- Carries and seals the shaft of an operating handle where it passes through the wall of an oil tank. It is the shaft's only bearing.
- Datum: the outer face of a flat seat in the wall, 40 mm across, with a 20.4 mm hole. The wall is 2.5 mm thick.
- The shaft is stainless, 11.92 mm across, and swings through 68°. It is pushed in from outside with a 1.8 mm O-ring in a groove 9 mm across.
- A collar on the shaft sits 21.6 mm outside the datum and a clip 22.7 mm inside; they hold the shaft endwise against this part.
- Loads across the shaft: up to 120 N from the handle, 32.5 mm outside, and 230 N from a crank, 59.5 mm inside.
- It must not rock or turn on its seat.
- Oil or gas at up to 0.7 bar inside, rain outside, -20 to 40 °C.
- 1,000 a year.

The crank hangs well inside the tank, so the bearing should be long. I run the 12 mm bore the full 44 mm between collar and clip, which leaves the shaft 0.3 mm of end play. Brass runs well on stainless steel and turns quickly.

An M20 × 1.5 thread passes through the wall and takes a nut inside. A 24 mm hexagon outside holds the gland while the nut is tightened. 20 N m gives 20 / (0.2 × 0.02) = 5 kN. On a 40 mm seat it then takes 5000 × 0.020 / 4 = 25 N m to start lifting an edge, against at most 18 N m from the shaft.

That only works metal to metal, so the seal lies in a groove in the 45 mm flange: an O-ring of 3.55 mm cord in 2.7 mm of depth, squeezed by a quarter.

The bore's outer mouth opens to 13.6 mm, so the shaft's O-ring enters without being cut. Outer faces are painted; bore, thread, seat and groove stay bare.

The part in CadQuery (millimetres):

```python
"""Gland. Held by its hexagon, it is drawn hard onto the flat seat with 20 N m, 5 kN; it would take 25 N m to rock it.
The origin lies 0.5 mm inward of the seat's outer face, and z points out of the tank."""

from math import cos, radians, tan
import cadquery as cq

SINK = 0.3  # chamfer at the mouth of a thread or bore
FLAT_OUT = 0.5
GLAND_D, GLAND_OUT, GLAND_FLANGE, GLAND_FLATS, GLAND_HEX_D, GLAND_HEX_OUT = 45, 22, 6, 24, 27, 15
GLAND_SEAL = (28, 3.55, 35.2, 5, 2.7)
GLAND_IN = 22
GLAND_LEAD_IN = 0.8
WALL_THREAD = 20
SHAFT_D = 12


def seal_groove(seal):
    outer, wide, deep = seal[2:]
    return (
        cq.Workplane("XY", origin=(0, 0, FLAT_OUT))
        .circle(outer / 2)
        .circle(outer / 2 - wide)
        .extrude(deep)
    )


bore, boss = SHAFT_D / 2, GLAND_HEX_D / 2
gland = (
    cq.Workplane("XZ")
    .moveTo(bore, SINK - GLAND_IN)
    .lineTo(bore + SINK, -GLAND_IN)
    .lineTo(9, -GLAND_IN)
    .lineTo(WALL_THREAD / 2, 1 - GLAND_IN)
    .lineTo(WALL_THREAD / 2, FLAT_OUT)
    .lineTo(GLAND_D / 2, FLAT_OUT)
    .lineTo(GLAND_D / 2, GLAND_FLANGE - 1.5)
    .tangentArcPoint((-1.5, 1.5))
    .lineTo(boss, GLAND_FLANGE)
    .lineTo(boss, GLAND_HEX_OUT - 1)
    .tangentArcPoint((-1, 1))
    .lineTo(10, GLAND_HEX_OUT)
    .lineTo(10, GLAND_OUT - 1)
    .tangentArcPoint((-1, 1))
    .lineTo(bore + GLAND_LEAD_IN, GLAND_OUT)
    .lineTo(bore, GLAND_OUT - GLAND_LEAD_IN / tan(radians(30)))
    .close()
    .revolve(360, (0, 0, 0), (0, 1, 0))
)

around_hexagon = (
    cq.Workplane("XY", origin=(0, 0, GLAND_FLANGE))
    .circle(GLAND_D / 2)
    .polygon(6, GLAND_FLATS / cos(radians(30)))
    .extrude(GLAND_OUT)
)

result = gland.cut(around_hexagon).cut(seal_groove(GLAND_SEAL))
```
